The door of an undercounter −80 °C freezer is a steel pan filled with foam; this part closes its chamber side. Sizes in mm, from the door's centre and the part's flat chamber face.
- Pan: front 40 ahead of that face; 595 wide, with 10 wide side flanges to lie on and 746.5 between top and bottom walls.
- Chamber opening: 430 wide, from 296 below centre to 329 above, starting 10.6 behind the face. Shelf fronts stand 50 behind it.
- Hinge axis: 286 to the side, 28 ahead of the face.
- Insulate the opening about as well as the 81 thick foam walls.
- Two seals need grooves 4.4 wide and 4 deep, on centre lines of 564×717 (square corners) and 509×665 (R19.5).
- An iced door, pulled with 200 N at the handle, loads the seals with 200×563/286 = 394 N.
- Detergent and 70% ethanol.
- 2,000 a year, with little money for moulds.

The insulation has to reach into the opening, yet swing out of it. A hollow block, 418 × 574 and 48 proud, gives about 86 mm of foam behind its face and stops 2 mm short of the shelves. Its free edge swings about 499 mm from the hinge axis, which leaves at least 3 mm to the opening's side. At the bottom 5 mm remain.

I vacuum form the whole inside from one polycarbonate sheet. That needs a one-sided tool and a plug, and there is no seam inside the seals through which meltwater could reach the foam. Polycarbonate stays tough in the cold. The chamber side lies on the tool, so the seal grooves come out true to size.

The block has 2° of draft and the grooves 3°, so that the part releases. Edges of R5 and a foot of R3 limit thinning; the wall is 1.2. Five flutes, 18 deep and about 15 wide below their rounded rims, cross the block. Ethanol resistance and the grooves' hold on the seals still need testing.

The model, in build123d:

```python
"""Door panel. The origin is the door's centre on the flat chamber face; +z points into the chamber and +y down."""

from functools import cache
from build123d import *

HALF = 297.5
DOOR_LOW = 25
DOOR_TOP = 773
PANEL_T = 1.2
DOOR_H, DOOR_MID = DOOR_TOP - DOOR_LOW, (DOOR_TOP + DOOR_LOW) / 2
GASKET_W, GASKET_H = 2 * HALF - 31, DOOR_H - 31  # on the middle line
SEAL_W = 529
SEAL_H = 685
SEAL_R = 29.5
DART = 4.4
GROOVE = 4
SEAL_DART = 10
BLOCK_W, BLOCK_H, BLOCK_T, BLOCK_Z = 418, 574, 48, 395
BLOCK_R = 5
FLUTES, FLUTE_PITCH, FLUTE_W, FLUTE_DEEP = 5, 121, 15, 18
DOWNWARD = (Align.CENTER, Align.CENTER, Align.MAX)
CUT = Mode.SUBTRACT
GROOVES = [(GASKET_W, GASKET_H, 0), (SEAL_W - 2 * SEAL_DART, SEAL_H - 2 * SEAL_DART, SEAL_R - SEAL_DART)]


def ridge(w, h, radius, wall=0):
    """A drafted groove as a solid ring, with or without the panel's wall."""
    with BuildPart() as ring:
        for s, mode in ((1, Mode.ADD), (-1, CUT)):
            grow = s * (DART / 2 + wall)
            corner = radius + grow if radius else s * (1.5 + 1.5 * wall)
            with BuildSketch() as outline:
                Rectangle(w + 2 * grow, h + 2 * grow)
                if corner > 0:
                    fillet(outline.vertices(), corner)
            extrude(amount=-GROOVE - wall, taper=3 * s, mode=mode)
        fillet(ring.edges().group_by(Axis.Z)[0], wall + 0.9)
    return ring.part


@cache
def door_block(wall=0):
    """The fluted block on a patch of the panel, as a solid: its outside, or the room inside its wall."""
    foot, middle = -PANEL_T if wall else 0, DOOR_MID - BLOCK_Z
    with BuildPart() as slab:
        with BuildSketch(Plane((0, middle, foot))):
            Rectangle(BLOCK_W - 2 * wall, BLOCK_H - 2 * wall)
        extrude(amount=BLOCK_T - wall - foot, taper=2)
        with BuildSketch(Plane.YZ) as flutes:
            with Locations((middle, BLOCK_T - wall - FLUTE_DEEP / 2)), GridLocations(FLUTE_PITCH, 0, FLUTES, 1):
                Trapezoid(FLUTE_W + 2 * wall, FLUTE_DEEP, 87, rotation=180)
            fillet(flutes.vertices().group_by(Axis.Y)[0], 3 + wall)
        extrude(amount=BLOCK_W, both=True, mode=CUT)
        ends = slab.faces().sort_by(Axis.X)
        rims = {edge for face in (ends[0], ends[-1], *slab.faces().group_by(Axis.Z)[-1]) for edge in face.edges()}
        fillet([edge for edge in slab.edges() if edge in rims and edge.center().Z > 1], BLOCK_R - wall)
        with Locations((0, middle, foot)):
            Box(BLOCK_W + 20, BLOCK_H + 20, PANEL_T, align=DOWNWARD)
        fillet(slab.faces().filter_by(Axis.Z).sort_by(Axis.Z)[1].inner_wires()[0].edges(), 3 + wall)
    return slab.part


@cache
def make_door_panel():
    with BuildPart() as panel:
        Box(2 * HALF - 2.5, DOOR_H - 2.5, PANEL_T, align=DOWNWARD)
        add(door_block())
        add(door_block(PANEL_T), mode=CUT)
        for groove in GROOVES:
            add(ridge(*groove, PANEL_T))
            add(ridge(*groove), mode=CUT)
    return panel.part


result = make_door_panel()
```
